- Top crosspiece of a small hand jack that sets the height of a bar with sprung wheels in a woodworking machine.
- Datum: the top of the jack's base, and its upright centre line.
- Two 16 mm posts, 55 mm to either side of the centre, end 125 mm above the base. This part ties their tops.
- The jack's screw turns between them. Its 16 mm shoulder ends at 124.6 mm, and a journal of 11.95 mm goes on upward. The part guides the journal and keeps the screw from rising.
- The hub of a knob fixed to the screw begins at 138 mm.
- The bar, 30 mm wide, must be stopped when its top reaches 125 mm.
- Upward load: four wheels at up to 60 N, so 240 N on the screw's shoulder.
- Indoors, with dust and some glue. 120 a year.

Tying two posts, guiding a screw and stopping a bar all happen at one level, 125 mm above the base. A straight piece of flat bar does all three with its underside. I saw it from 30 x 12 mm S235, 140 mm long, then drill, ream and blacken it.

Thickness is limited by the knob: 12 mm leaves 1 mm under its hub. That is ample for strength. The weakest section is at the centre hole, where 18 mm of width remains: 120 N x 55 mm / 432 mm³ = 15 MPa.

The centre hole is reamed to 12 mm, a close running fit for the journal. It is smaller than the 16 mm shoulder, so the screw is trapped with 0.4 mm of end play.

The two outer holes are 9 mm, for M8 screws into the posts. Their play lets the yoke settle on the screw before they are tightened.

The part in CadQuery (millimetres):

```python
"""Jack yoke. z = 0 on its underside, 125 mm above the top of the jack's base."""

import cadquery as cq

CLEAR = {4: 4.5, 5: 5.5, 6: 6.6, 8: 9, 10: 11, 12: 13.5}  # ISO 273 clearance holes
JACK_POSTS = (-55, 55)
YOKE_T = 12

result = (
    cq.Workplane("XY")
    .box(140, 30, YOKE_T, centered=(True, True, False))
    .faces(">Z")
    .workplane(origin=(0, 0, 0))
    .hole(12)
    .pushPoints([(x, 0) for x in JACK_POSTS])
    .hole(CLEAR[8])
)
```
